Distances run back from the mounting face.

- Closes a motor's drive end and carries its 24.5 kg from the driven machine; centre of mass at 147 mm.
- Driven machine: 114.3 mm pilot, four 3/8-16 bolts on 149.2 mm at 45°; outside 165 mm at most.
- Frame: end at 32 mm, bore 137 mm, 2 mm O-ring.
- Four M6 tie bolts on 152 mm at 45°, tips at 22.5 mm.
- Bearing 52 × 15 mm, rear face at 25 mm. A flat plate with two M5 screws on 100 mm retains it; a circlip 33 mm across turns in front.
- Shaft seal 35 × 7 mm, outer face 1.5 mm ahead of the mounting face.
- Index pin 3 mm, at 65 mm radius on the horizontal, on the right as seen from the driven machine, tip at 40.5 mm.
- Bearing load: 468 N radial, 200 N axial.
- Daily acid and caustic; condensate drains below, through a hole that an M8 × 1 taper plug shuts in use.
- 3,000 yearly.

Pilot, bearing seat, seal seat and spigot must share one axis, and the rest is a hollow shell. An investment casting in 304 gives the shell, and turning gives the fits.

The bearing seat ends 0.3 mm short of the bearing's rear face, so the retaining plate presses on the bearing before it meets the hub. A 45 mm recess clears the circlip. A 1.5 mm shoulder stops the seal.

The 12 mm spigot has 0.1 mm of play in the frame. Its groove leaves 1.5 mm for the 2 mm cord, a squeeze of about a quarter. A notch 3.4 mm wide takes the index pin. Four 3 mm ribs join hub and skirt, and two bosses take the M5 screws.

Face threads and tie-bolt threads share four lugs. The tie bolts engage 9.5 mm, and the two drill points stay about 1 mm apart, so depth must be controlled. The flange is 163 mm. With full round tips the lugs would reach 168 mm across corners and miss the 165 mm limit by nearly 3 mm, so they are turned down to 164 mm; that leaves 3 mm of metal outside the M6 threads and 2.6 mm outside the face threads. A threaded hole at the bottom lets out water when its plug is taken out; the plug must be back in before the motor is washed.

CAD program (CadQuery, mm):

```python
"""Front endshield. The mounting face lies on z = 0, with z toward the driven machine and y up; distances back from the face are negative."""

import cadquery as cq
from math import radians, sqrt, tan

PILOT_D, PILOT_H = 114.3, 4
FACE_CIRCLE, FACE_TAP = 149.2, (9.525, 25.4 / 16, 14)  # 3/8-16; a tapped hole is (size, pitch, depth)
FACE_SINK_D = 11
FRONT_X = -32
FRAME_BORE = 137
SPIGOT_D, SPIGOT_L, SHIELD_BORE = FRAME_BORE - 0.1, 12, 129
GROOVE_D = 134
GROOVE_W = 2.8
GROOVE_AT = 5
NOTCH_W, NOTCH_L = 3.4, 4  # in the spigot, for the index pin
DRAIN_TAP = (8, 1, 12)
FRONT_DRAIN_X = -24
TIE_CIRCLE = 152
TIE_TAP = (6, 1, 11)
FRONT_BEARING = (25, 52, 15)
FRONT_BEARING_X = -25
FRONT_SEAL = (24, 35, 7)
SEAL_STOP = (2, 1.5)
SEAL_MOUTH = (0.35, 1.2)
FLANGE_D, FLANGE_RIM, SKIRT_D, BOSS_R, BOSS_FOOT = 163, 2.5, 148, 7.5, 32
LUG_D = 164  # across the lugs, turned down to stay within 165
DISH_D, DISH_X = 106, 1.5
WEB_X, FRONT_HUB_D, CIRCLIP_ROOM, RIB_T, RIB_X, CAST_FILLET = -4.5, 62, 45, 3, -16.5, 2
LOCK_CIRCLE = 100
LOCK_BOSS_D = 11
LOCK_TAP = (5, 0.8, 10.5)
FRONT_HUB_X = FRONT_BEARING_X + 0.3  # the bearing stands proud of hub and bosses, so that the lock plate nips it
INDEX_R = 65


def spread(tool, circle, count=4, start=45):
    """Copies of a solid on a circle about z, by default four at 45 degrees."""
    places = cq.Workplane("XY").polarArray(circle / 2, start, 360, count)
    return places.eachpoint(lambda loc: tool.val().moved(loc))


def upturned(tool, z):
    """A solid turned over about x and set at height z."""
    return tool.rotate((0, 0, 0), (1, 0, 0), 180).translate((0, 0, z))


def turned(*outline):
    """A solid of revolution about z, from (radius, z) points."""
    return cq.Workplane("XZ").polyline(outline).close().revolve(360, (0, 0, 0), (0, 1, 0))


def tapped(size, pitch, depth):
    """The room of a blind tapped hole below z = 0: thread, run-out and drill point."""
    core, floor = round(size - pitch, 1) / 2, -depth - 1.6 * pitch
    return turned((0, 0), (size / 2, 0), (size / 2, -depth), (core, -depth), (core, floor), (0, floor - core * tan(radians(20))))


def skirt(diameter, tip_r, foot):
    """A ring around the spigot's diameter with four three-cornered lugs for the tie bolts."""
    root = sqrt(diameter**2 - foot**2) / 2 - 0.5
    lug = (
        cq.Workplane("XY")
        .polyline([(root, -foot / 2), (TIE_CIRCLE / 2 + tip_r * sqrt(2), 0), (root, foot / 2)])
        .close()
        .extrude(FRONT_X)
        .edges(">X")
        .fillet(tip_r)
    )
    ring = cq.Workplane("XY").circle(diameter / 2).circle(SPIGOT_D / 2).extrude(FRONT_X)
    envelope = cq.Workplane("XY").circle(LUG_D / 2).extrude(FRONT_X)
    return ring.union(spread(lug, 0)).intersect(envelope)


def spigot():
    """The outline of an endshield's spigot with its O-ring groove, from the joint face outward."""
    r, near, far = SPIGOT_D / 2, GROOVE_AT - GROOVE_W / 2, GROOVE_AT + GROOVE_W / 2
    return [(r, 0), (r, near), (GROOVE_D / 2, near), (GROOVE_D / 2, far), (r, far), (r, SPIGOT_L - 1), (r - 0.5, SPIGOT_L)]


def notch():
    """The room of the notch in a spigot's tip, from the joint face; it lies on the horizontal, toward +x."""
    return cq.Workplane("XY", origin=(INDEX_R, 0, SPIGOT_L - NOTCH_L)).box(12, NOTCH_W, 2 * NOTCH_L, centered=(True, True, False))


def drain(radius, z):
    """A plane on the underside of an endshield, facing down."""
    return cq.Plane(origin=(0, -radius, z), xDir=(1, 0, 0), normal=(0, -1, 0))


def front_bore():
    """The outline of the front endshield's bore, from inside outward: bearing seat, room for the circlip, shoulder, seal seat."""
    seat, shoulder = FRONT_BEARING[1] / 2 + 0.005, FRONT_BEARING_X + FRONT_BEARING[2]
    seal, floor = FRONT_SEAL[1] / 2, DISH_X - FRONT_SEAL[2]
    stop, back = seal - SEAL_STOP[0], floor - SEAL_STOP[1]
    return [(seat + 0.5, FRONT_HUB_X), (seat, FRONT_HUB_X + 0.5), (seat, shoulder), (CIRCLIP_ROOM / 2, shoulder), (CIRCLIP_ROOM / 2, back),
            (stop, back), (stop, floor), (seal, floor), (seal, DISH_X - SEAL_MOUTH[1]), (seal + SEAL_MOUTH[0], DISH_X)]


def front_face():
    """The outline of the C face, from the dish over the pilot to the seat."""
    return [(FRONT_SEAL[1] / 2 + 2, DISH_X), (DISH_D / 2 - 1, PILOT_H - 1), (DISH_D / 2, PILOT_H),
            (PILOT_D / 2 - 0.5, PILOT_H), (PILOT_D / 2, PILOT_H - 0.5), (PILOT_D / 2, 0)]


def front_pockets():
    """The hollows between hub, skirt, four ribs and the lock plate's bosses."""
    web = cq.Workplane("XY", origin=(0, 0, WEB_X))
    depth = RIB_X - WEB_X
    return (
        web.circle(SHIELD_BORE / 2).circle(FRONT_HUB_D / 2).extrude(depth)
        .cut(web.rect(FLANGE_D, RIB_T).extrude(depth))
        .cut(web.rect(RIB_T, FLANGE_D).extrude(depth))
        .cut(web.polarArray(LOCK_CIRCLE / 2, 0, 360, 2).circle(LOCK_BOSS_D / 2).extrude(depth))
        .edges("|Z").fillet(CAST_FILLET + 0.5)
        .faces(">Z").edges().fillet(CAST_FILLET)
    )


FRONT_DRAIN = drain(SKIRT_D / 2, FRONT_DRAIN_X)

shield = turned(*front_bore(), *front_face(), (FLANGE_D / 2, 0), (FLANGE_D / 2, -FLANGE_RIM), (SKIRT_D / 2 - 1, WEB_X - 2),
                (SKIRT_D / 2 - 1, FRONT_X), *[(r, FRONT_X - z) for r, z in spigot()], (SHIELD_BORE / 2, FRONT_X - SPIGOT_L),
                (SHIELD_BORE / 2, RIB_X), (FRONT_HUB_D / 2, RIB_X), (FRONT_HUB_D / 2, FRONT_HUB_X))
shield = shield.cut(front_pockets())

# skirt and bosses
shield = shield.union(skirt(SKIRT_D, BOSS_R, BOSS_FOOT))
lock_bosses = (
    cq.Workplane("XY", origin=(0, 0, FRONT_HUB_X))
    .polarArray(LOCK_CIRCLE / 2, 0, 360, 2)
    .circle(LOCK_BOSS_D / 2)
    .extrude(RIB_X - FRONT_HUB_X)
)
shield = shield.union(lock_bosses)

face_sink = turned((0, 0), (FACE_SINK_D / 2, 0), (0, -FACE_SINK_D / 2))
shield = (
    shield
    .cut(spread(upturned(tapped(*LOCK_TAP), FRONT_HUB_X), LOCK_CIRCLE, 2, 0))
    .cut(spread(upturned(tapped(*TIE_TAP), FRONT_X), TIE_CIRCLE))
    .cut(spread(tapped(*FACE_TAP), FACE_CIRCLE))
    .cut(spread(face_sink, FACE_CIRCLE))
    .cut(upturned(notch(), FRONT_X))
    .cut(cq.Workplane(FRONT_DRAIN).circle(DRAIN_TAP[0] / 2).extrude(-DRAIN_TAP[2]))
)

result = shield
```
